A belt pulley is held on its shaft against a shoulder, and this part presses on the pulley's hub from the shaft's free end. The hub's bore is 25 mm with an 8 mm keyway. Measured from the hub's end face, the shaft ends 1 mm inside and has an M8 thread 19 mm deep; a sheet cover lies at least 10 mm outside. On one of the two pulleys in each machine the hub's face lies at the bottom of a 38 mm recess. The clamping force is 10 kN, and the shaft turns at 400 rpm in dry, closed air. Two go into each of 300 machines a year, so 600.

Only 10 mm lie between hub and cover. A cap screw's 8 mm head on any useful washer would fill that, so I sink a countersunk M8 screw flush into a thick washer.

The thickness is 7 mm. The 17.9 mm countersink uses 4.45 mm of it, and a 9 mm hole goes through the rest. That leaves 3 mm to the cover.

The outside is 36 mm, 1 mm clear all round in the recess. Pressed on the hub between 25 and 35 mm, less the keyway, it loads the face with 10,000 / 443 = 23 MPa. Since the shaft ends 1 mm inside the hub, the force goes into the pulley and not into the shaft's end.

It is turned from free-cutting steel bar, faced, countersunk and zinc plated.

The model, in FreeCAD:

```python
"""Pulley washer. Its countersunk face, toward the cover, lies on z = 0; the hub's end face is at z = 7."""

import FreeCAD as App
import Part
from FreeCAD import Vector

CLEAR = {4: 4.5, 5: 5.5, 6: 6.6, 8: 9}
END_WASHER_D, END_WASHER_T, SUNK_HEAD_D = 36, 7, 17.9  # countersunk for ISO 10642 M8


def chamfered(rows):
    """Rows of (diameter, z) or (diameter, z, chamfer) as corner points (radius, 0, z)."""
    corners, points = [Vector(row[0] / 2, 0, row[1]) for row in rows], []
    for k, row in enumerate(rows):
        here = corners[k]
        if len(row) == 2:
            points.append(here)
        else:
            points += [here + (other - here).normalize() * row[2] for other in (corners[k - 1], corners[(k + 1) % len(rows)])]
    return points


def half_section(*rows):
    """The face that a turned shape is revolved from."""
    points = chamfered(rows)
    return Part.Face(Part.makePolygon(points + [points[0]]))


washer = half_section((SUNK_HEAD_D, 0), (END_WASHER_D, 0, 0.5), (END_WASHER_D, END_WASHER_T, 0.5), (CLEAR[8], END_WASHER_T), (CLEAR[8], (SUNK_HEAD_D - CLEAR[8]) / 2)).revolve(Vector(0, 0, 0), Vector(0, 0, 1), 360)

result = washer
Part.show(result)
```
